Top plate of a plasma chamber. It takes in the gas, sends it swirling into the chamber, clamps the stack and carries the unit when lifted. Datum: centre of its lower face, z up.

- Above: bolted KF40 port, face at z 21, recess 41.2 × 2.5, six #10-32 on 62.0, 8.1 deep.
- Below: a block, 180 × 72, with a 54 mm throat on the axis, M5 threads on 100 × 54, and a flat face for an O-ring of 62 × 2.62.
- Tie rods M6 on 192 × 58, 2.5 kN each, ending at z 17, with 18 mm washers.
- Lifting eyes 1/4-20 on 200.2 × 106.4, shanks 25.4 long; the unit weighs up to 25 kg.
- A sheet cover, underside at z 18, with M3 screws on 112 × 106.4. It should stay cool. Two G10 strips, 220 × 16 × 2, glued on the plate under the rows of screws and eyes, hold it off.

Gas: up to 7 slm of NF3 at 2 to 8 Torr, with plasma below. 1,000 a year.

Fluorine and vacuum call for a dense metal with a hard oxide, so the plate is milled from 6061-T6 and hard anodised. The lifting eyes set its outline, 220 × 124 mm. It is 16 mm thick, which leaves 2 mm of air under the cover; only the port's 82 mm boss rises higher.

Under the port lies a plenum of 38 mm, over a 54 mm recess that continues the throat. Eight 3 mm jets cross the 4 mm web between them, slanted 30° round the axis, and so make the swirl. Each starts on a 5 mm spot face, because a drill would wander on the slope. This takes a five-axis mill.

The O-ring groove is 2 mm deep, a squeeze of 24%. The port's screw holes are blind and end 8.5 mm above the groove. Rod nuts and their washers sink into 20 mm counterbores, below the top.

CAD program (build123d, mm):

```python
"""Inlet plate. z = 0 lies on the block; under the KF40 face a plenum swirls the gas through slanted jets."""

from collections import namedtuple
from build123d import *

Thread = namedtuple("Thread", "d pitch core clear")
M3 = Thread(3, 0.5, 2.5, 3.4)
M5 = Thread(5, 0.8, 4.2, 5.5)
M6 = Thread(6, 1, 5, 6.6)
UNF_10 = Thread(4.83, 0.794, 4.05, 5.3)  # #10-32
UNC_QUARTER = Thread(6.35, 1.27, 5.1, 7.5)  # 1/4-20
X, Y, Z = Vector(1, 0, 0), Vector(0, 1, 0), Vector(0, 0, 1)
UP, DOWN = (Align.CENTER, Align.CENTER, Align.MIN), (Align.CENTER, Align.CENTER, Align.MAX)
SIDES = (-1, 1)


def facing(point, way, along=None):
    """A place whose z axis points along way."""
    return Plane(point, along or (Y if abs(way.X) > 0.99 else X), way).location


def grid(dx, dy):
    return [(i * dx / 2, j * dy / 2) for i in SIDES for j in SIDES]


def circle(d, count, start=0):
    return [tuple((X * d / 2).rotate(Axis.Z, start + 360 * k / count))[:2] for k in range(count)]


def on(points, z, way=Z):
    return [facing((x, y, z), way) for x, y in points]


T = 2
TOP_PITCH = 112
EYE_PITCH, TOP_ROWS = 200.2, 106.4
EYE_HOLES, TOP_HOLES = grid(EYE_PITCH, TOP_ROWS), grid(TOP_PITCH, TOP_ROWS)
KF_DEPTH = 2.5
INLET_BOSS, INLET_RISE, INLET_RECESS, INLET_HOLES, INLET_DEPTH = 82, 3, 41.2, circle(62, 6), 8.1
PLATE_T = 18
PLATE_R = 6
INLET_PLATE = (220, 124)
INLET_T = PLATE_T - T
THROAT_D = 54
DOME_DEPTH = 7
PLENUM_D = 38
PLENUM_FLOOR = 11
JET_D, JET_L, SPOT_D, SPOT_DEPTH = 3, 7.5, 5, 3.2
JETS = [Rot(Z=a) * Pos(12, 0, PLENUM_FLOOR) * Rot(X=30) * Pos(Z=SPOT_DEPTH / 2) for a in range(0, 360, 45)]
GLAND = 2
GROOVE_W = 3.5
THROAT_SEAL = 62
LEAD_IN = 0.4
BLOCK_HOLES = grid(100, 54)
HEAD_BORE = 10
PLATE_SINK = 8
ROD_HOLES = grid(192, 58)
NUT_BORE = 20
NUT_SINK = 11
SMALL_TAP_DEPTH = 7.5


def bore(places, d, depth):
    with Locations(*places):
        Cylinder(d / 2, depth, align=DOWN, mode=Mode.SUBTRACT)


def boss(places, d, height):
    with Locations(*places):
        Cylinder(d / 2, height, align=UP)


def drilled_depth(thread, depth):
    return depth + 3 * thread.pitch


def tap(places, thread, depth, through=None):
    bore(places, thread.core, through or drilled_depth(thread, depth))
    bore(places, thread.d, depth)


def slab(size, radius, low, high):
    with BuildPart() as part:
        with BuildSketch(Plane.XY.offset(low)):
            RectangleRounded(*size, radius)
        extrude(amount=high - low)
    return part.part


def ring(outer, inner, height):
    with BuildPart() as part:
        Cylinder(outer / 2, height, align=UP)
        Hole(inner / 2)
    return part.part


def seal_groove(place, inner):
    add(place * Pos(Z=-GLAND) * ring(inner + 2 * GROOVE_W, inner, GLAND), mode=Mode.SUBTRACT)


face = PLATE_T + INLET_RISE
with BuildPart() as plate:
    add(slab(INLET_PLATE, PLATE_R, 0, INLET_T))
    boss([(0, 0, INLET_T)], INLET_BOSS, face - INLET_T)
    seal_groove(Rot(X=180), THROAT_SEAL)
    bore([(0, 0, face)], INLET_RECESS, KF_DEPTH)
    chamfer(plate.edges().group_by(Axis.Z)[-1], LEAD_IN)
    bore([(0, 0, face)], PLENUM_D, face - PLENUM_FLOOR)
    bore([(0, 0, DOME_DEPTH)], THROAT_D, DOME_DEPTH)
    bore(JETS, SPOT_D, SPOT_DEPTH)  # spot faces, square to the jets
    bore(JETS, JET_D, JET_L)
    tap(on(INLET_HOLES, face), UNF_10, INLET_DEPTH)
    tap(on(EYE_HOLES, INLET_T), UNC_QUARTER, INLET_T)  # free below for the inch-long shanks of ASME B18.15
    tap(on(TOP_HOLES, INLET_T), M3, SMALL_TAP_DEPTH)
    bore(on(ROD_HOLES, PLATE_T), M6.clear, PLATE_T)
    bore(on(ROD_HOLES, PLATE_T), NUT_BORE, NUT_SINK)
    bore(on(BLOCK_HOLES, PLATE_T), M5.clear, PLATE_T)
    bore(on(BLOCK_HOLES, PLATE_T), HEAD_BORE, PLATE_SINK)

result = plate.part
```
